Needed: 200 a year of the link between two drives in a walking robot's hip. The first drive turns the link, and the link holds the second.

Datum: the point where both drives' axes cross at right angles. z runs along the first axis, away from its drive; the second axis is y.
- First drive: output face at z −57, 20 mm spigot, six M4 and two 4 mm dowels on a 38 circle.
- Second drive: 86 across, housing face at y −24, body reaching back to y 31. A bearing ring 66 across stands 6 mm out of that face, and its outer race must be clamped endwise. Six M4 on a 76 circle.
- The leg turns on the second drive's output, in front of y −33.
- Peak load: 200 N m of bending together with 200 N m of twist about z.
- Covers leave 58 mm to each side and need fixing points at the back.

The load has to go from a plate in front of the second drive round a corner into the first drive's flange. A plain 8 mm angle would see 200,000 / (80 × 8² / 6) = 234 MPa from bending alone, with the twist on top.

So I make a cradle: an 8 mm front plate, an 8 mm foot, and a gusset down each side of the drive. Where the gussets are about 39 deep and 10 thick, the same bending gives about 40 MPa. They slope away toward the top, where the load is smaller. The twist still gathers in the corners; I estimate up to 400 MPa at one of them, to be tested. That calls for 7075-T6, milled from a block.

The front plate ends at y −32, 1 mm behind the turning leg. Its 66.01 bore is 5.95 deep, so a 2 mm lip nips the bearing's outer race by 0.05. The room between the gussets is 60 wide, for the foot's screws. Two M3 threads behind take the cover.

The model, in CadQuery:

```python
"""Hip carrier. A cradle round the roll drive, whose two gussets carry the hip's 200 N m of bending and 200 of twist from the ring down to the foot."""

import cadquery as cq


class LARGE:
    d = 86
    plate = 8
    screw = 4
    bolts = 6
    bolt_circle = 76
    bearing = (50, 66, 8)
    flange_circle = 38
    grip = 8
    spigot = 20


NIP = 0.05  # an output bearing's outer ring stands this far out of its seat, where a twin drive's mount or a pinned ring gear clamps it
RACE_LIP = 2  # thickness of the shoulders that a twin drive's bearings are clamped between
PITCH = {3: 0.5}
CLEARANCE = {4: 4.5}
SEAT = 0.01
SLIP = 0.03
CARRIER_FOOT, CARRIER_FACE = -57, -24  # a roll carrier's seat on the pitch drive, and the face for its roll drive
CARRIER_BACK = 26  # where its foot ends
HIP_CARRIER_HALF, BOLT_ROOM = (34, 40, 46), 30  # half widths of the hip carrier at foot, gussets and ring, and of the room between its gussets
GUSSET_TOP, GUSSET_TOE = (CARRIER_FACE + 9, 0), (16, -44)  # (y, z) of the ends of a gusset's slope
HIP_POSTS = [(x, -52) for x in (-24, 24)]


def at_y(y):
    """A workplane with x across and z up."""
    return cq.Workplane("XZ", origin=(0, y, 0))


def both_sides(*corners):
    """The corners of an outline's right half, and their mirror images."""
    return [*corners, *((-c[0], *c[1:]) for c in reversed(corners) if c[0])]


def outline(corners):
    """A polygon sketch; a corner's third number rounds it."""
    points = [c[:2] for c in corners]
    sketch = cq.Sketch().polygon([*points, points[0]])
    for x, y, r in (c for c in corners if len(c) > 2):
        sketch = sketch.reset().vertices(cq.selectors.NearestToPointSelector((x, y, 0))).fillet(r)
    return sketch.reset()


def hip_carrier_outline():
    foot, side, ring = HIP_CARRIER_HALF
    return both_sides((foot, CARRIER_FOOT), (side, CARRIER_FOOT + LARGE.grip, 10), (side, -37, 20), (ring, -22, 20), (ring, ring, ring - 0.5))


front, inner, back = CARRIER_FACE - LARGE.plate, CARRIER_FOOT + LARGE.grip, CARRIER_BACK

carrier = at_y(front).placeSketch(outline(hip_carrier_outline())).extrude(front - back)

# room for the roll drive and for the bolts below it
carrier = (
    carrier.copyWorkplane(at_y(CARRIER_FACE))
    .circle(LARGE.d / 2 + 0.5)
    .cutBlind(CARRIER_FACE - back)
    .copyWorkplane(at_y(CARRIER_FACE))
    .placeSketch(outline(both_sides((BOLT_ROOM, inner, 7.2), (BOLT_ROOM, 0))))
    .cutBlind(CARRIER_FACE - back)
)

# slope of the gussets
slope = outline([(GUSSET_TOP[0], 60), (*GUSSET_TOP, 20), (*GUSSET_TOE, 20), (back + 1, GUSSET_TOE[1]), (back + 1, 60)])
carrier = carrier.cut(cq.Workplane("YZ").placeSketch(slope).extrude(60, both=True))

# The roll drive's outer bearing sits in the plate, and is clamped by its lip.
pilot = (LARGE.bearing[1] + SEAT) / 2
lip = (LARGE.bearing[0] + LARGE.bearing[1]) / 4 + 1  # touches only the bearing's outer ring
shoulder = front + RACE_LIP + NIP
bore = (
    cq.Workplane("XY")
    .polyline([
        (0, CARRIER_FACE),
        (pilot + 0.4, CARRIER_FACE),
        (pilot, CARRIER_FACE - 0.4),
        (pilot, shoulder),
        (lip, shoulder),
        (lip, front),
        (0, front),
    ])
    .close()
    .revolve(360, (0, 0, 0), (0, 1, 0))
)
carrier = (
    carrier.cut(bore)
    .copyWorkplane(at_y(front))
    .polarArray(LARGE.bolt_circle / 2, 180 / LARGE.bolts, 360, LARGE.bolts)
    .cskHole(CLEARANCE[LARGE.screw], 2.24 * LARGE.screw, 90, LARGE.plate)
)

# pilot bore, bolt circle and dowel holes in the foot, which bears on the pitch drive's output
foot_top = cq.Workplane("XY", origin=(0, 0, inner))
carrier = (
    carrier.copyWorkplane(foot_top)
    .hole(LARGE.spigot, LARGE.grip)
    .faces("<Z")
    .edges("%CIRCLE")
    .chamfer(0.4)
    .copyWorkplane(foot_top)
    .polarArray(LARGE.flange_circle / 2, 0, 360, LARGE.bolts)
    .hole(CLEARANCE[LARGE.screw], LARGE.grip)
    .copyWorkplane(foot_top)
    .pushPoints([(0, -LARGE.flange_circle / 2), (0, LARGE.flange_circle / 2)])
    .hole(LARGE.screw + SLIP, LARGE.grip)
)

# blind M3 threads, drilled on by two pitches for the tap
carrier = (
    carrier.copyWorkplane(at_y(back))
    .pushPoints(HIP_POSTS)
    .circle((3 - PITCH[3]) / 2)
    .cutBlind(7 + 2 * PITCH[3])
    .copyWorkplane(at_y(back))
    .pushPoints(HIP_POSTS)
    .circle(3 / 2)
    .cutBlind(7)
)

result = carrier
```
